The front half of a warehouse vehicle needs a removable skin, from a metal band at height 67 mm to below a load plate at 243. With the floor's point between the drive wheels as datum, it must leave free a lifting guard that reaches 163 forward and right and 209 left and whose lower edge rises to 201, wheel trims of radius 112 about an axle at height 80, and a 50 mm square lidar at x = 390 that scans above height 177; it also meets a rear skin at x = 0, a separate nose panel glued in from behind, two snap-in plugs that need 16 mm holes in the deck at x = 390, 120 to either side of the middle, and two M5 threads on each side at x = 162 and 192, height 78. Built 500 times a year, with no tool above €30,000.

At this size an injection tool would break the limit, so I vacuum-form the cover from ABS and rout its openings. The wall is 3.5 mm.

Two heights pull against each other. The lidar needs a low deck, so the front lies at 167. Near the lift, the deck must overlap the guard when its edge stands at 201, so a raised centre climbs to 216 and slopes gently toward the nose. It stays 27 mm under the load plate.

The sides lean 3° up to height 177 and 16° above, which frees the part from its form, and the deck's edge is rounded to 7 mm. The opening clears the guard by 3 mm, too little for a finger. The lidar's hole is 84 mm across, and the wheel cut-outs have a radius of 112.5. The lower edge stops 0.5 above the band. Four 5.5 mm holes take the side screws.

CAD program (build123d, mm):

```python
"""Front cover."""

import functools
import math
from build123d import *

HALF_W = 320
CHAMFER_ANGLE, END_ANGLE = 65, 20  # the directions that the faces look in
BAND_PLAN = (HALF_W, 410, 457, 22, 165, 595)  # distance of side, chamfer and end from the centre; radius of kink, corner and bow
COVER_PLAN = (*BAND_PLAN[:3], 60, *BAND_PLAN[4:])
BAND_TOP = 67
BAND_T = 4
SIDE_SCREW_X, SIDE_SCREW_PITCH, COVER_SCREW_Z = 177, 30, 78
WALL, SEAM = 3.5, 0.4
COVER_IN = BAND_T - WALL  # cover and band are flush inside
COVER_Z = BAND_TOP + 0.5
DRAFT, KNEE_Z, LEAN = 3, 177, 16
FRONT_DECK, REAR_DECK, DECK_EDGE_R = 167, 216, 7
HUMP_FOOT = [(82, 330), (217, 114), (249, 0)]  # flank's outer end, flank's inner end, nose
HUMP_CROWN = [(-4, 330), (205, 72), (230, 0)]
HUMP_FALL_X, HUMP_FALL, HUMP_EDGE_R = 120, 10.5, 8
LIDAR_X, LIDAR_HOLE = 390, 84
PLUG_Y, PLUG_HOLE = 120, 16
FASCIA_GAP = 0.4
FRONT_FASCIA = [(277, COVER_Z), (265, 153)]
WHEEL_D = 160
AXLE_Z = WHEEL_D / 2
ARCH_R = 112
ARCH_CUT_R = ARCH_R + 0.5
FRAME_PLAN = [(270, 160, 12), (315, 178, 12), (0, 160, 12), (45, 178, 12), (90, 206, 60), (180, 160, 12), (225, 178, 12)]  # each edge's direction and distance, and the radius after it
LIFT_SKIRT_T = 3
LIFT_SKIRT_GAP = 3
SUB = Mode.SUBTRACT


def sin(a):
    return math.sin(math.radians(a))


def cos(a):
    return math.cos(math.radians(a))


def tan(a):
    return math.tan(math.radians(a))


def polar(r, a):
    return (r * cos(a), r * sin(a))


def plan_corners(inset, plan):
    """Corners of one end of the outline, from the right side round the nose to the left."""
    faces = [(90, plan[0]), (CHAMFER_ANGLE, plan[1]), (END_ANGLE, plan[2]), (-END_ANGLE, plan[2])]
    left = [(((p - inset) * sin(b) - (q - inset) * sin(a)) / sin(b - a), ((q - inset) * cos(a) - (p - inset) * cos(b)) / sin(b - a))
            for (a, p), (b, q) in zip(faces, faces[1:])]
    return [(x, -y) for x, y in left[:2]] + left[::-1]


def plan_bends(inset, plan=BAND_PLAN):
    """Each bend of one end: where it starts, its middle, where it ends, its radius and its angle."""
    heads = [0, 90 - CHAMFER_ANGLE, 90 - END_ANGLE, 90 + END_ANGLE, 90 + CHAMFER_ANGLE, 180]
    bends = []
    for corner, r, a, b in zip(plan_corners(inset, plan), (*plan[3:], plan[4], plan[3]), heads, heads[1:]):
        r, corner = r - inset, Vector(corner)
        start = corner - Vector(polar(r * tan((b - a) / 2), a))
        centre = start + Vector(polar(r, a + 90))
        bends.append((start, centre + Vector(polar(r, (a + b) / 2 - 90)), centre + Vector(polar(r, b - 90)), r, b - a))
    return bends


def end_line(inset, from_x, plan=BAND_PLAN):
    """The outline of one end as an open line, from x = from_x on the right side to the same on the left."""
    with BuildLine(mode=Mode.PRIVATE) as line:
        last = Vector(from_x, inset - plan[0])
        for start, middle, end, _, _ in plan_bends(inset, plan):
            Line(last, start)
            ThreePointArc(start, middle, end)
            last = end
        Line(last, (from_x, plan[0] - inset))
    return Wire(line.edges())


def end_face(inset, from_x, plan=BAND_PLAN):
    line = end_line(inset, from_x, plan)
    return Face(Wire([*line.edges(), Edge.make_line((from_x, plan[0] - inset), (from_x, inset - plan[0]))]))


def wall_inset(z, depth=0):
    """How far inside the band's face the cover lies at height z, depth under its skin."""
    return COVER_IN + max((z - BAND_TOP) * tan(DRAFT) + depth / cos(DRAFT), (KNEE_Z - BAND_TOP) * tan(DRAFT) + (z - KNEE_Z) * tan(LEAN) + depth / cos(LEAN))


SKIRT_Z, SKIRT_X = BAND_TOP - 12, -20  # the skin runs on past the trimmed edges


@functools.cache
def hull(depth, deck):
    """One end of the body up to a deck, depth under the skin."""
    knee = KNEE_Z - depth * (1 / cos(LEAN) - 1 / cos(DRAFT)) / (tan(LEAN) - tan(DRAFT))
    levels = [SKIRT_Z, *([knee] if deck > KNEE_Z else []), deck - depth]
    with BuildPart(mode=Mode.PRIVATE) as body:
        loft([Pos(0, 0, z) * end_face(wall_inset(z, depth), SKIRT_X, COVER_PLAN) for z in levels], ruled=True)
        if depth < DECK_EDGE_R - 1:
            fillet([e for e in body.edges().group_by(Axis.Z)[-1] if e.center().X > SKIRT_X + 1], DECK_EDGE_R - depth)
    return body.part


def hump_section(z, depth):
    """The raised centre of the front cover at height z: two flanks and a round nose."""
    rise, points = REAR_DECK - FRONT_DECK, []
    f = (z - FRONT_DECK) / rise
    flank = [Vector(a) + (Vector(b) - Vector(a)) * f for a, b in zip(HUMP_FOOT, HUMP_CROWN)]
    along = (flank[0] - flank[1]).normalized()
    for p, a, b, out in zip(flank, HUMP_FOOT, HUMP_CROWN, [Vector(along.Y, -along.X)] * 2 + [Vector(1, 0)]):
        points.append(p - out * depth * math.hypot(1, (Vector(a) - Vector(b)).dot(out) / rise))
    outer, inner, nose = points
    with BuildSketch(Plane.XY.offset(z), mode=Mode.PRIVATE) as section:
        with BuildLine():
            Polyline((inner.X, -inner.Y), (outer.X, -outer.Y), (-60, -outer.Y), (-60, outer.Y), outer, inner)
            ThreePointArc(inner, nose, (inner.X, -inner.Y))
        make_face()
    return section.sketch


@functools.cache
def front_body(depth):
    with BuildPart(mode=Mode.PRIVATE) as hump:
        loft([hump_section(z, depth) for z in (FRONT_DECK - 14, REAR_DECK + 4)], ruled=True)
        top, fall_x = REAR_DECK - depth, HUMP_FALL_X - depth * tan(HUMP_FALL / 2)
        with BuildSketch(Plane.XZ):
            Polygon((-80, top), (fall_x, top), (fall_x + 200, top - 200 * tan(HUMP_FALL)), (fall_x + 200, 300), (-80, 300), align=None)
        extrude(amount=400, both=True, mode=SUB)
        fillet([e for e in hump.edges() if e.bounding_box().max.Z > FRONT_DECK and e.center().X > 0 and abs(e.center().Y) < HALF_W], HUMP_EDGE_R - depth)
        add(hull(depth, REAR_DECK), mode=Mode.INTERSECT)
        sloping = [e for e in hump.edges() if min(e.bounding_box().size.X, e.bounding_box().size.Z) > DECK_EDGE_R]
        fillet([e for e in sloping if abs(e.center().Y) > HALF_W - 20], DECK_EDGE_R - depth)  # where each flank meets the side wall
    with BuildPart(mode=Mode.PRIVATE) as body:
        add(hull(depth, FRONT_DECK))
        add(hump.part)
    return body.part


def frame_corners(grow=0):
    """Corners of the lift frame's outline, from the right side round the front."""
    return [(((p + grow) * sin(b) - (q + grow) * sin(a)) / sin(b - a), ((q + grow) * cos(a) - (p + grow) * cos(b)) / sin(b - a))
            for (a, p, _), (b, q, _) in zip(FRAME_PLAN, FRAME_PLAN[1:] + FRAME_PLAN[:1])]


def frame_outline(grow=0):
    with BuildSketch(mode=Mode.PRIVATE) as plan:
        Polygon(*frame_corners(grow), align=None)
        for corner, (_, _, r) in zip(frame_corners(grow), FRAME_PLAN):
            fillet(plan.vertices().sort_by_distance(corner)[0], r + grow)
    return plan.sketch


def deck_opening():
    """Its sides run straight to the seam, so that the rear cover slides off under the load plate."""
    return frame_outline(LIFT_SKIRT_T + LIFT_SKIRT_GAP)


def fascia_outline(half, grow=0, top=None, low=SKIRT_Z - 5):
    """A fascia seen along x, as a sketch of (y, z); without low it runs on below the cover's edge."""
    (y0, z0), (y1, z1) = half[:2]
    side = [(y0 + (y0 - y1) * (z0 - low) / (z1 - z0), low), *half[1:]]
    side = [(y + grow, z) for y, z in side[:-1]] + [(side[-1][0] + grow, top or side[-1][1] + grow)]
    with BuildSketch(mode=Mode.PRIVATE) as outline:
        Polygon(*side, *[(-y, z) for y, z in side[::-1]], align=None)
        fillet(outline.vertices().group_by(Axis.Y)[-1], 5.5 + min(grow, 1))
    return outline.sketch


def arch_opening():
    with BuildSketch(mode=Mode.PRIVATE) as arch:
        with Locations((0, AXLE_Z)):
            Circle(ARCH_CUT_R)
            Rectangle(2 * ARCH_CUT_R, AXLE_Z, align=(Align.CENTER, Align.MAX))
    return arch.sketch


def cover_screws():
    """Seats of the four screws of a cover: z points out of the wall."""
    y = HALF_W - wall_inset(COVER_SCREW_Z)
    return [Plane((SIDE_SCREW_X + dx, s * y, COVER_SCREW_Z), x_dir=(1, 0, 0), z_dir=(0, s * cos(DRAFT), sin(DRAFT))).location
            for s in (-1, 1) for dx in (-SIDE_SCREW_PITCH / 2, SIDE_SCREW_PITCH / 2)]


DECK_HOLES = [((LIDAR_X, 0), LIDAR_HOLE), ((LIDAR_X, -PLUG_Y), PLUG_HOLE), ((LIDAR_X, PLUG_Y), PLUG_HOLE)]
outside = front_body(0)
inside = front_body(WALL)
fascia = FRONT_FASCIA
opening = deck_opening()
holes = DECK_HOLES

with BuildPart() as shell:
    add(outside)
    add(inside, mode=SUB)
    with Locations((SEAM, 0, COVER_Z)):
        Box(500, 700, 200, align=(Align.MIN, Align.CENTER, Align.MIN), mode=Mode.INTERSECT)
    with BuildSketch(Plane.XY.offset(FRONT_DECK - 10)):
        add(opening)
        for at, d in holes:
            with Locations(at):
                Circle(d / 2)
    extrude(amount=80, mode=SUB)
    for y in (-1, 1):
        extrude(Pos(0, y * (HALF_W - 10)) * (Plane.XZ * arch_opening()), amount=20, both=True, mode=SUB)
    extrude(Plane.YZ.offset(340) * fascia_outline(fascia, FASCIA_GAP), amount=130, dir=(1, 0, 0), mode=SUB)
    with Locations(*cover_screws()):
        Cylinder(2.75, 4 * WALL, mode=SUB)

result = shell.part
```
